We need a hinge pin for the kicking flap of a toy robot, 200,000 a year. It goes in from the side, through a fork arm and into the flap, and must stay there without a separate fastener.

Measure outward from the outer face of the flap's eye. The eye has a round through hole of 3.0 mm, 4.5 long, with a lead-in that widens its first 0.3 to 3.6 at the outer face. The fork arm lies from 0.4 to 9.6 and is hollow: only its two side walls, each 1.3 thick, carry the pin. Their holes taper from 4.2 inside to 4.4 outside. Both flap and fork are ABS.

The pin turns with the flap through 35.5°, about 97 times a minute while the key is held. With the flap held and the motor stalled, it carries about 60 N. Its outer end is in plain view and may stand 2 mm proud of the fork.

One end must grip and the rest must turn, so the pin has two sections. I mould it in acetal, which runs well against ABS without grease.

The tip is a six-sided peg, 4.5 long and 3.19 over the corners. Only the corners interfere with the 3.0 hole, so they crush to fit and the eye is not split by a full-round press. The shank starts at 4.0 mm and widens to 4.2, following the fork's holes with 0.2 of play. That taper also serves as draft.

The weakest section is the peg where the eye grips it, behind the lead-in and 0.3 inside the face. The nearer fork wall is centred 1.35 mm away: 60 × 1.35 / 2.2 mm³ = 37 MPa, within acetal's strength of about 65 MPa.

A 7 mm head hides the hole and ends 1.5 mm proud. Its underside stands 0.2 off the fork, so pressing the pin home does not clamp the hinge.

The part in CadQuery (millimetres):

```python
"""Flap pin. It runs in the fork, and its tip is pressed into the flap's eye; its head is the cap on the fork's side.

z runs outward from the robot's middle: the outer face of the flap's eye, the brief's datum, is z = 28.9.
"""

import math
import cadquery as cq

WALL = 1.3
FIT_DRAFT = math.tan(math.radians(0.6))  # of holes, and of what fits them
PLAY = 0.2
CRUSH = 0.19
PEG = 3.0
FORK_X = (29.3, 38.5)
PIVOT_CAP = 7
FLAP_PIN = 4
FLAP_EYE_X = (24.4, 28.9)


def crush_peg(root, tip, hole):
    """A six-sided peg whose corners are crushed in its round hole."""
    corners = hole + CRUSH
    lead = 0.4
    body = cq.Workplane("XY", origin=(0, 0, tip + lead)).polygon(6, corners).extrude(root - tip - lead)
    end = (
        cq.Workplane("XY", origin=(0, 0, tip))
        .polygon(6, corners - 2 * 0.3 / math.cos(math.radians(30)))
        .workplane(offset=lead)
        .polygon(6, corners)
        .loft(ruled=True)
    )
    return body.union(end)


inner = FLAP_EYE_X[1]
head = FORK_X[1] + PLAY

# shank and head
pin = (
    cq.Workplane("XZ")
    .polyline([
        (0, inner),
        (FLAP_PIN / 2, inner),
        (FLAP_PIN / 2 + FIT_DRAFT * (head - inner), head),
        ((PIVOT_CAP + 0.1) / 2, head),
        (PIVOT_CAP / 2, head + WALL - 0.4),
        ((PIVOT_CAP - 0.8) / 2, head + WALL),
        (0, head + WALL),
    ])
    .close()
    .revolve(360, (0, 0), (0, 1))
)

result = pin.union(crush_peg(FLAP_EYE_X[1], FLAP_EYE_X[0], PEG))
```
